A gearbox breathes through an upright steel tube, 11 mm outside with a 5 mm bore and a knurled end, that stands in the open under a car's bonnet. The tube's end needs a cover that keeps out spray and dirt but never blocks the air, even when pushed fully home. It must hold by itself on the tube, through vibration and −30 to 120 °C, and go on by hand in one push. A swinging weight passes 12.3 mm from the tube's axis and rises to 5 mm below its end. The yearly need is 200,000.

Air has to pass where water can't fall in, so the cap is a cup turned upside down. Its skirt hangs 9 mm below the tube's end, and the only way in is upward, between skirt and tube.

Four ribs inside grip the tube with 0.15 mm of interference a side, and taper at the bottom to start easily. Between them about 81 mm² stays open, four times the tube's 20 mm² bore. Four stops at the top hold the roof 2.4 mm above the tube's end, so a hard push can't close it.

The grip has to last to 120 °C. Over 100 K of warming, PA6 (about 80·10⁻⁶ per K) outgrows the steel tube (12·10⁻⁶) by 0.037 mm on the 5.5 mm radius. Of a lighter grip, 0.04 mm a side, that would leave 0.003 mm. Moisture from ordinary air swells PA6 by about 0.7%, which takes another 0.04 mm, and such a cap could shake off. So the ribs come in to 5.35 mm from the axis, for 0.15 mm a side; 0.07 mm then remains when hot and damp. The first caps must show that they still go on by hand in one push.

The cap is 13 mm high and 19 mm across its round body, with eight small ridges outside for the fingers, and clears the swinging weight by 2 mm. It is injection-moulded in PA6, which gives enough for the ribs to grip. The 1.6 mm walls have draft, and everything inside faces the open end, so the mould needs no slides. The eight ridges widen toward the mouth with their draft. Left whole, they would come through the skirt, stand 0.3 mm proud inside its mouth and catch the core by 0.17 mm, so they end within the skirt's wall.

CAD program (FreeCAD, mm):

```python
"""Breather cap. Its four ribs grip the tube and four stops hold the roof off it, so that air passes between them.

Z = 0 is the skirt's open end; the tube's end stands at z = 9.
"""

import FreeCAD as App
import Part
from FreeCAD import Vector
from math import radians, tan

DRAFT = 1.5
BREATHER_D = 11
CAP_WALL = 1.6
SLOPE = tan(radians(DRAFT))


def post(r, top, foot, slope=SLOPE):
    """An upright boss or core pin that widens from its top to its foot."""
    return Part.makeCone(r + (top - foot) * slope, r, top - foot, Vector(0, 0, foot))


def lofted(sections):
    """A ruled body through (offset, outline) sections."""
    wires = [
        Part.makePolygon([Vector(x, y, at) for x, y in outline + outline[:1]])
        for at, outline in sections
    ]
    return Part.makeLoft(wires, True, True)


BREATHER_TIP = BREATHER_D / 2
BREATHER_CAP = (19, 13)
GRIP = 0.15  # the ribs' interference a side; heat and moisture take about half of it

r, height = BREATHER_CAP[0] / 2, BREATHER_CAP[1]
profile = [
    (0, height),
    (0, height - CAP_WALL),
    (r - CAP_WALL - 0.25, height - CAP_WALL),
    (r - CAP_WALL, 0),
    (r, 0),
    (r - 0.25, height - 0.8),
    (r - 1, height),
]
outline = Part.makePolygon([Vector(x, 0, z) for x, z in profile + profile[:1]])
cap = Part.Face(outline).revolve(Vector(0, 0, 0), Vector(0, 0, 1), 360)

rib = lofted([
    (z, [(inner, -w), (r - 1, -w), (r - 1, w), (inner, w)])
    for z, inner, w in (
        (4, BREATHER_TIP + 0.4, 0.5),
        (5.5, BREATHER_TIP - GRIP, 0.53),
        (height - 4, BREATHER_TIP - GRIP, 0.58),
    )
])
spacer = Part.makeBox(
    r - 1 - (BREATHER_TIP - 2.5), 1.2, 3,
    Vector(BREATHER_TIP - 2.5, -0.6, height - 4),
)
for angle in (45, 135, 225, 315):
    cap = cap.fuse(rib.rotated(Vector(0, 0, 0), Vector(0, 0, 1), angle))
    cap = cap.fuse(spacer.rotated(Vector(0, 0, 0), Vector(0, 0, 1), angle))

inside = Part.makeCylinder(r - 1, height)  # ends the ridges within the skirt's wall, clear of the core
boss = post(1, height - 1, 0).translated(Vector(-(r - 0.6), 0, 0)).cut(inside)
bosses = [boss.rotated(Vector(0, 0, 0), Vector(0, 0, 1), i * 45) for i in range(8)]

result = cap.multiFuse(bosses).removeSplitter()
Part.show(result)
```
